The front of a cargo drone's hull needs a weather cover over its wiring board. In mm: x across, y aft, z up from the ground.

- The hull's deck is at z 598 and the hull's front edge at y −382. M4 posts face forward at (±116, −392, 576) and upward at (±152, −135, 625).
- A radar drum, 110 across, stands on the deck at y −335.
- A stereo camera looks forward: lenses of 13 diameter at x ±64, z 614, its back plate at y −420, with 2.9 mm tapping screws at x ±36.
- A separate face cover closes the front at y −452, with M4 screws at x ±108, z 502. It comes off often.
- Behind it, plugs within x ±75, z 525 to 585 must be reachable.
- Under the nose lies the bracket of a tilting camera: x −43 to 40, y −432 to −368, its top at z 487.

Sun, rain and knocks; no structural load. 20,000 a year.

With no structural load and years of sun, this is a 2 mm ASA moulding. It widens steadily from the nose rearward, so it leaves the mould in that direction.

Below deck level it is a cap in front of the hull, with a tunnel along its underside that clears the camera's bracket. Above, two arms run back along the deck to the rear posts, so four M4 screws hold it at widely spaced points. The gap between them lets the radar drum through with 0.8 mm to spare.

Left open, that gap leaks: rain running down the drum's front drips through it onto the wiring board, which stands right below at y −381. So a half ring of closed-cell EPDM foam, 10 mm wide and 4 mm thick, is glued under the roof round the front half of the drum. It reaches 3 mm past the edge, so that it presses on the drum. It is cut to shape from sheet, because a straight strip would pucker round the bend.

The front wall has a window of 208 × 68 mm. With the face cover off, fingers reach the plugs and the shell stays on. Because that cover comes off often, its screws go into heat-set brass inserts rather than threads in plastic.

Two hooded eyes take the lenses, and the camera's screws cut into moulded posts. Small slots in the slanting sides let air through. Only the rear screw holes are drilled.

The model, in FreeCAD:

```python
"""Nose shell."""

import math

import FreeCAD as App
import Part
from FreeCAD import Vector

CLEAR = {3: 3.4, 4: 4.5, 5: 5.5, 6: 6.6, 8: 9}  # ISO 273, medium
INSERT_D = 5.6
WALL = 2
SEAM_Y, CHEEK_Y, EAR_Y, SKIRT_Z = -452, -386, -105, 600
NOSE_ROWS = [(SEAM_Y, [(134, 599), (152, 574), (147, 522), (130, 478), (88, 478), (62, 512)]),
             (-380, [(150, 616), (183, 588), (178, 515), (142, 474), (84, 474), (58, 506)]),
             (-290, [(160, 624), (194, 594), (186, 512), (146, 471), (80, 471), (55, 502)]),
             (-95, [(168, 628), (202, 598), (192, 508), (150, 467), (75, 467), (52, 497)])]
PLINTH_ROWS = [(-444, [(76, 604), (82, 590)]), (-430, [(79, 628), (88, 588)]), (-300, [(82, 632), (92, 585)])]
EYE, EYE_Y, STEREO_Y, STEREO_SCREW_X = (64, 614), -442, -420, 36
VENTS = [(side * 159, z) for side in (1, -1) for z in (556, 562, 568)]
SHELL_SCREW, SHELL_POST_Y, EAR_SCREW, FACE_SCREW = (116, 576), -392, (152, -135), (108, 502)
RADAR_Y = -335
RADAR_D = 110
UP, SIDES = Vector(0, 0, 1), (1, -1)


def tan(degrees):
    return math.tan(math.radians(degrees))


def paired(spot):
    return [(side * spot[0], spot[1]) for side in SIDES]


def both_sides(half):
    return half + [(-x, y) for x, y in reversed(half)]


def inset(points, by):
    """The clockwise polygon with each side moved inward."""
    corners, out = [Vector(x, y, 0) for x, y in points], []
    for before, here, after in zip(corners[-1:] + corners, corners, corners[1:] + corners[:1]):
        a = (here - before).cross(UP).normalize()
        b = (after - here).cross(UP).normalize()
        corner = here + (a + b) * (by / (1 + a.dot(b)))
        out.append((corner.x, corner.y))
    return out


def outline(points, y, r):
    """A polygon of (x, z) at y, with its corners rounded."""
    corners, arcs, edges = [Vector(x, y, z) for x, z in points], [], []
    for before, here, after in zip(corners[-1:] + corners, corners, corners[1:] + corners[:1]):
        a = (before - here).normalize()
        b = (after - here).normalize()
        half = a.getAngle(b) / 2
        middle = (a + b).normalize()
        reach = r / math.tan(half)
        arcs.append(Part.Arc(here + a * reach, here + middle * (r / math.sin(half) - r), here + b * reach))
    for arc, following in zip(arcs, arcs[1:] + arcs[:1]):
        edges += [arc.toShape(), Part.LineSegment(arc.EndPoint, following.StartPoint).toShape()]
    return Part.Wire(edges)


def obround(x, y, z, length, width):
    r, s = width / 2, (length - width) / 2
    a, b = Vector(x - s, y, z + r), Vector(x + s, y, z + r)
    c, d = Vector(x + s, y, z - r), Vector(x - s, y, z - r)
    return Part.Wire([Part.LineSegment(a, b).toShape(),
                      Part.Arc(b, Vector(x + s + r, y, z), c).toShape(),
                      Part.LineSegment(c, d).toShape(),
                      Part.Arc(d, Vector(x - s - r, y, z), a).toShape()])


def posts(spots, d, y0, y1, draft):
    """Round bosses, or the holes of core pins, at (x, z), of diameter d at y0, that narrow toward y1."""
    height = abs(y1 - y0)
    along = Vector(0, 1 if y1 > y0 else -1, 0)
    return [Part.makeCone(d / 2, d / 2 - height * tan(draft), height, Vector(x, y0, z), along) for x, z in spots]


def lofted(rows, r, wall=0):
    """A faceted body through half sections along y; with a wall, the room inside it."""
    return Part.makeLoft([outline(inset(both_sides(half), wall), y, r - wall / 2) for y, half in rows], True, True)


def shell_bores():
    """Screw holes in the ears, square to the top of the nose shell."""
    (y0, a), (y1, b) = NOSE_ROWS[-2:]
    slope = (b[0][1] - a[0][1]) / (y1 - y0)
    normal = Vector(0, -slope, 1).normalize()
    bores = []
    for side in SIDES:
        at = Vector(side * EAR_SCREW[0], EAR_SCREW[1], a[0][1] + slope * (EAR_SCREW[1] - y0))
        bores.append(Part.makeCylinder(CLEAR[4] / 2, WALL + 1, at + normal * 0.5, normal * -1))
    return bores


def nose_skin():
    nose = lofted(NOSE_ROWS, 9).fuse(lofted(PLINTH_ROWS, 5))
    nose = nose.fuse(posts(paired(EYE), 23, EYE_Y + 18, EYE_Y, 3)).removeSplitter()
    return nose.cut(posts(paired(SHELL_SCREW), 10.4, SEAM_Y, SHELL_POST_Y - 2.5, 1)
                    + posts(paired(FACE_SCREW), INSERT_D, SEAM_Y, SEAM_Y + 11, 0.5))


def nose_room():
    (y0, first), *middle, (y1, last) = NOSE_ROWS
    room = lofted([(y0 + WALL, first), *middle, (y1, last)], 9, WALL)
    room = room.fuse(lofted([(y + 2.4, half) for y, half in PLINTH_ROWS[:2]] + [(PLINTH_ROWS[2][0] - WALL, PLINTH_ROWS[2][1])], 5, WALL))
    room = room.fuse(posts(paired(EYE), 18.5, EYE_Y + 19, EYE_Y + 2, 3)).removeSplitter()
    return room.cut(posts(paired(SHELL_SCREW), 14, SEAM_Y, SHELL_POST_Y, 1)
                    + posts(paired(FACE_SCREW), 12, SEAM_Y, SEAM_Y + 13, 1)
                    + posts(paired((STEREO_SCREW_X, EYE[1])), 6, EYE_Y, STEREO_Y, 0.6))


def nose_moulding():
    nose = nose_skin().cut(nose_room())

    # over the frame
    profile = [(CHEEK_Y, 450), (0, 450), (0, SKIRT_Z + 7), (CHEEK_Y + 14, SKIRT_Z), (CHEEK_Y, SKIRT_Z - 16)]
    frame = Part.makePolygon([Vector(-250, y, z) for y, z in profile + profile[:1]])
    nose = nose.cut(Part.Face(frame).extrude(Vector(500, 0, 0)))

    # round the radar, where foam glued under the roof closes the gap, and between the ears
    radar_r = RADAR_D / 2 + 0.8
    points = [Vector(x, y, 590) for x, y in both_sides([(radar_r, RADAR_Y), (RADAR_D / 2 + 3, -318), (98, -304), (104, -230), (140, EAR_Y), (172, EAR_Y), (215, -215), (215, 0)])]
    arc = Part.Arc(points[-1], Vector(0, RADAR_Y - radar_r, 590), points[0]).toShape()
    gap = Part.Wire(Part.makePolygon(points).Edges + [arc])
    nose = nose.cut(Part.Face(gap).extrude(Vector(0, 0, 60)))

    holes = posts(paired(SHELL_SCREW), CLEAR[4] + 0.1, SHELL_POST_Y + 1, SHELL_POST_Y - 3, 1)

    # the way to the plugs
    opening, narrowing = both_sides([(104, 589), (104, 521)]), 5 * tan(2)
    holes.append(Part.makeLoft([outline(opening, SEAM_Y + 3, 8),
                                outline(inset(opening, narrowing), SEAM_Y - 2, 8 - narrowing)], True, True))

    narrowing = 26 * tan(0.7)
    for x, z in VENTS:
        holes.append(Part.makeLoft([obround(x, SEAM_Y + 34, z, 7, 2.6),
                                    obround(x, SEAM_Y + 8, z, 7 - 2 * narrowing, 2.6 - 2 * narrowing)], True, True))

    holes += posts(paired(EYE), 13.6, EYE_Y + 4, EYE_Y - 2, 1)
    holes += posts(paired((STEREO_SCREW_X, EYE[1])), 2.4, STEREO_Y, STEREO_Y - 15, 0.5)
    return nose.cut(holes)


result = nose_moulding().cut(shell_bores())
Part.show(result)
```
